Three ball screw drives in a laser machine each need a bracket that holds motor and screw bearing in line and takes the end stop. That makes 600 a year.

Datum: screw axis, and the screw's shoulder; "behind" means toward the motor. All in mm.

- Seat on the machine: 50 below the axis, with M6 threads 36 either side, 56 and 84 behind, and 6 mm dowels on the centre line, 20 and 80 behind. One drive sits in a trough 104 wide.
- Servo motor: face 130 behind, spigot 70, M6 on a 90 circle, peak torque 7.2 N m.
- BK20 bearing support: its foot is 34 below the axis, its M8 screws 70 apart across, 10 and 29 behind. Peak thrust 1620 N.
- Coupling, diameter 49, from 61 to 120 behind.
- Buffer strip, 80 x 14, centred 42 below the axis, its back 2 in front of the shoulder. It stops 70 J in 12 mm and is held by one M4 screw.

Motor and bearing must share one axis, so both sit on one piece: a foot with an upright wall. Milled from a solid block, over three quarters would become chips. At 600 a year I sand-cast it in iron and mill only underside, bearing seat, motor face and stop face.

The foot is 96 mm wide, which fits the trough, and 132 mm long. The seat lies 16 mm above the underside, so the BK20's 34 mm bring the axis to 50. The wall is about 12 mm thick, with a low gusset at each side. Its 70 mm recess centres the motor, and a 56 mm bore clears the coupling by 3.5 mm.

The buffer bears on the foot's end. A linear strip would peak at 2 x 70 / 0.012 = 11.7 kN, but only 8 mm above the underside, so it pushes the foot along and hardly tips it. Two dowels help the four sunk M6 screws to hold it.

The sides lean by 2° so that the pattern leaves the sand.

CAD program (build123d, mm):

```python
"""Motor bracket, from the screw's shoulder on its axis: y is up, and z runs along the screw, away from the motor."""

import math
from build123d import *

PY = (0, 1, 0)
NY = (0, -1, 0)
PZ = (0, 0, 1)
NZ = (0, 0, -1)
CUT = Mode.SUBTRACT
G_EIGHTH, G_QUARTER, G_THREE_EIGHTHS, G_HALF = 9.73, 13.16, 16.66, 20.96  # pipe threads
PITCH = {G_EIGHTH: 0.907, G_QUARTER: 1.337, G_THREE_EIGHTHS: 1.337, G_HALF: 1.814, 2.5: 0.45, 3: 0.5, 4: 0.7, 5: 0.8, 6: 1, 8: 1.25, 10: 1.5, 12: 1.75, 16: 2, 30: 3.5}
CLEARANCE = {2.5: 2.9, 3: 3.4, 4: 4.5, 5: 5.5, 6: 6.6, 8: 9, 10: 11, 16: 18}
COUNTERBORE = {3: 6.5, 4: 8, 5: 10, 6: 11, 8: 15}
CAST_DRAFT = 2


def pair(half, centre=0):
    return (centre - half, centre + half)


def grid(xs, ys, zs):
    xs, ys, zs = (v if isinstance(v, (list, tuple)) else [v] for v in (xs, ys, zs))
    return [(x, y, z) for x in xs for y in ys for z in zs]


def ring(d, angles, z=0):
    return [(d / 2 * math.cos(math.radians(a)), d / 2 * math.sin(math.radians(a)), z) for a in angles]


CORNERS = (45, 135, 225, 315)
SCREW_H = 50
MOTOR_FACE = -130
DRIVE_W, DRIVE_BASE, MOTOR_WALL = 96, 16, 12
STOP_FACE = 2
BUFFERS = grid(0, -42, 0)
BRACKET_HOLES = grid(pair(36), -SCREW_H, (-56, -84))
BRACKET_DOWELS = grid(0, -SCREW_H, (-20, -80))
BRACKET_SEAT = -92
BRACKET_TOP = 45
SUPPORT = {20: (88, 60, 34, 50, 52, 70, 8, 35, 19, 47, 26, (20, 42, 12)), 10: (60, 39, 22, 32.5, 34, 46, 6, 25, 13, 34, 20, (8, 22, 7))}
SERVO = {80: (90, 6.6, 70, 8, 19, 35, 112), 60: (70, 5.5, 50, 7.5, 14, 30, 115)}


def rods(places, way, d, length, mode=Mode.ADD):
    with Locations(*[Plane(p, z_dir=way) for p in places]):
        Cylinder(d / 2, length, align=(Align.CENTER, Align.CENTER, Align.MIN), mode=mode)


def disc(d, z, mode=Mode.ADD):
    rods([(0, 0, min(z))], PZ, d, abs(z[1] - z[0]), mode)


def holes(places, way, d, depth):
    rods(places, way, d, depth, CUT)


def tapped(places, way, thread, depth, pitch=None):
    """Blind threads, drilled three pitches deeper."""
    pitch = pitch or PITCH[thread]
    holes(places, way, thread, depth)
    holes(places, way, round(thread - pitch, 1), depth + 3 * pitch)


def lead_in(d, z, way, size=1):
    """A chamfer on the mouth of a bore about z that goes this way."""
    with Locations(Plane((0, 0, z), z_dir=way)):
        Cone(d / 2 + size, d / 2, size, align=(Align.CENTER, Align.CENTER, Align.MIN), mode=CUT)


def counterbored(places, way, thread, depth, sink):
    holes(places, way, CLEARANCE[thread], depth)
    holes(places, way, COUNTERBORE[thread], sink)


def moved(points, x=None, y=None, z=None):
    """The same pattern on another face."""
    return [tuple(old if new is None else new for old, new in zip(p, (x, y, z))) for p in points]


def prism(plane, outline, length):
    """The outline's corners are (u, v), or (u, v, radius)."""
    with BuildPart() as bar:
        with BuildSketch(plane.offset(length[0])) as section:
            Polygon(*[corner[:2] for corner in outline], align=None)
            for u, v, r in (corner for corner in outline if len(corner) == 3):
                fillet(section.vertices().sort_by_distance((u, v))[0], r)
        extrude(amount=length[1] - length[0], dir=plane.z_dir)
    return bar.part


def drafted(plane, u, v, r, height, angle, edge=0):
    """A rounded block that stands on the plane and narrows by the draft; edge: the radius round its top."""
    with BuildPart() as boss:
        with BuildSketch(plane):
            with Locations((sum(u) / 2, sum(v) / 2)):
                RectangleRounded(u[1] - u[0], v[1] - v[0], r)
        extrude(amount=height)
        draft([f for f in boss.faces() if abs(f.normal_at().dot(plane.z_dir)) < 0.5], plane, angle)
        if edge:
            fillet(boss.faces().sort_by(Axis(plane.origin, plane.z_dir))[-1].edges(), edge)
    return boss.part


def lean(height, angle=CAST_DRAFT):
    return height * math.tan(math.radians(angle))


def fixed_support_holes(size, rise=0):
    _, _, axis, _, _, across, _, length, along, *_ = SUPPORT[size]
    return grid(pair(across / 2), rise - axis, pair(along / 2, -2 - length / 2))


def bracket_casting(stock=0):
    """Foot, motor wall and two gussets, drawn upward from the underside; stock lies on the faces that are machined."""
    low, seat, wall, half = -SCREW_H - stock, DRIVE_BASE - SCREW_H, MOTOR_FACE + MOTOR_WALL - 1, DRIVE_W / 2
    floor, height, ends = seat - 2, BRACKET_TOP - low, bool(stock)
    side = [(low, MOTOR_FACE - stock - ends * lean(height)), (BRACKET_TOP, MOTOR_FACE - stock), (BRACKET_TOP, wall, 3), (25, wall + lean(BRACKET_TOP - 25), 10),
            (floor, BRACKET_SEAT - 8, 3), (floor, BRACKET_SEAT - 4), (seat + stock, BRACKET_SEAT - 2 + stock), (seat + stock, STOP_FACE + stock), (low, STOP_FACE + stock + ends * lean(seat + stock - low))]
    front = [(half + lean(stock), low), (half + lean(stock - height), BRACKET_TOP, 6)]
    with BuildPart() as casting:
        add(prism(Plane.YZ, side, pair(DRIVE_W)))
        add(prism(Plane.XY, front + [(-x, *rest) for x, *rest in front[::-1]], (2 * MOTOR_FACE, 20)), mode=Mode.INTERSECT)
        add(drafted(Plane.XZ.offset(-30), pair(half - 10), (wall + 1, BRACKET_SEAT + 10), 7, 30 - floor, CAST_DRAFT, 3), mode=CUT)
        add(prism(Plane.YZ, [(low, BRACKET_SEAT - 4), *side[5:]], pair(half - 5)))
    return casting.part


circle, _, spigot, *_ = SERVO[80]
with BuildPart() as bracket:
    add(bracket_casting())
    disc(spigot, (MOTOR_FACE, MOTOR_FACE + 4), CUT)
    lead_in(spigot, MOTOR_FACE, PZ, 0.5)
    disc(56, (MOTOR_FACE, BRACKET_SEAT), CUT)
    holes(ring(circle, CORNERS, MOTOR_FACE), PZ, 6, MOTOR_WALL + 8)
    holes(fixed_support_holes(20), NY, 8, DRIVE_BASE)
    counterbored(moved(BRACKET_HOLES, y=DRIVE_BASE - SCREW_H), NY, 6, DRIVE_BASE, 7)
    holes(BRACKET_DOWELS, PY, 6, DRIVE_BASE)
    tapped(moved(BUFFERS, z=STOP_FACE), NZ, 4, 11)

result = bracket.part
```
